Job: insulate and guide the coils' end turns on a motor's stator stack. The same piece serves both ends. Take the stack's end face as datum, heights outward.

The stack has twelve teeth, each 10 mm wide. Their tips' backs lie 37.5 mm from the axis and the slot floors 51.2 mm. Slot linings stand 3 mm proud between the teeth. The bore is 71 mm, and the rotor turns inside it. Around the piece there is room to 109.7 mm diameter.

Coils are wound over it under wire tension and rise to 9 mm. The winding needle passes through the slot mouths, 3.4 mm wide and midway between the teeth, so the piece must leave them open. At one end, a flat circuit board lies at 12 mm. Behind every tooth, two terminal pins of 1.2 mm stand at 52.9 mm along the tooth's middle line and 3 mm to each side. The wire ends are wrapped round them and soldered.

The winding is of class 155 and is impregnated with resin. Yearly quantity 40,000.

Soldering heat, resin cure and a 155 °C winding rule out the common nylons for me, so this is PPS with 40% glass. Twelve equal teeth in one ring suit injection moulding. The underside is flat and forms the parting face, and the walls have a degree or so of draft.

Each tooth gets a cap 3.5 mm high, just above the slot linings, with its upper edges rounded 1.5 mm for the wire. It is 9.7 mm wide, so it drops between the linings. A cheek 1.5 mm thick and 10 mm high keeps the turns out of the bore, and a fence 12 mm high holds them from outside and carries the board.

Behind each tooth the fence is cut down to 10 mm. This ledge leaves room under the board for the wrapped wire ends. The pin holes are 3.5 mm deep and 0.01 mm under the pin's size; its knurl does the holding.

CAD program (build123d, mm):

```python
"""Coil insulator. Caps the teeth at one end of the stack, between the liners' ends; a cheek on each tooth and a fence all round keep the end turns."""

import math
from build123d import *

TEETH = 12
TOOTH_W = 10
TIP_BACK = 37.5
SLOT_FLOOR = 51.2
CAP_T, CHEEK_T, CHEEK_W, CHEEK_H, INSULATOR_PLAY = 3.5, 1.5, 15.5, 10, 0.15
FENCE_D, FENCE_H, LEDGE_W, LEDGE_H = 109, 12, 12, 10  # a ledge in the fence behind each tooth takes two terminal pins
TERMINAL_AT = (52.9, 3)
TERMINAL_D = 1.2
TERMINAL_DEEP = 3.5
TERMINAL_GRIP = 0.01


def slope(degrees):
    return math.tan(math.radians(degrees))


def turned(point, degrees):
    c, s = math.cos(math.radians(degrees)), math.sin(math.radians(degrees))
    return (point[0] * c - point[1] * s, point[0] * s + point[1] * c)


def around(points, count=4):
    return [turned(p, 360 * k / count) for k in range(count) for p in points]


TERMINAL_PAIR = [TERMINAL_AT, (TERMINAL_AT[0], -TERMINAL_AT[1])]
TERMINALS = around(TERMINAL_PAIR, TEETH)


def circles(z, places, diameter):
    with BuildSketch(Plane.XY.offset(z)) as sketch:
        with Locations(*places):
            Circle(diameter / 2)
    return sketch.sketch


def rounded_rectangle(plane, width, height, radius):
    with BuildSketch(plane) as sketch:
        RectangleRounded(width, height, radius)
    return sketch.sketch


HALF_PITCH = 180 / TEETH

cheek, fence = TIP_BACK - INSULATOR_PLAY - CHEEK_T / 2, SLOT_FLOOR + INSULATOR_PLAY + FENCE_H * slope(1)
with BuildPart() as insulator:
    with BuildSketch():
        Circle(FENCE_D / 2)
    extrude(amount=FENCE_H, taper=1)
    with BuildSketch(Plane.XY.offset(FENCE_H)):
        RegularPolygon(fence, TEETH, major_radius=False, rotation=HALF_PITCH)
    extrude(amount=-FENCE_H, taper=1, mode=Mode.SUBTRACT)
    with BuildPart(mode=Mode.PRIVATE) as tooth:
        with BuildSketch(Plane.YZ.offset(cheek)) as cap:
            Trapezoid(TOOTH_W - 2 * INSULATOR_PLAY, CAP_T, 88, align=(Align.CENTER, Align.MIN))
            fillet(cap.vertices().group_by(Axis.Y)[-1], 1.5)
        extrude(amount=fence - cheek + CHEEK_T / 2)
        extrude(rounded_rectangle(Plane((cheek, 0, 0)), CHEEK_T, CHEEK_W, 0.5), CHEEK_H, taper=1)
    with PolarLocations(0, TEETH):
        add(tooth.part)
    with BuildSketch(Plane.XY.offset(FENCE_H)), PolarLocations(TERMINAL_AT[0], TEETH):
        Rectangle(LEDGE_W / 2, LEDGE_W)
    extrude(amount=LEDGE_H - FENCE_H, taper=10, mode=Mode.SUBTRACT)
    extrude(circles(LEDGE_H, TERMINALS, TERMINAL_D - TERMINAL_GRIP), -TERMINAL_DEEP, mode=Mode.SUBTRACT)

result = insulator.part
```
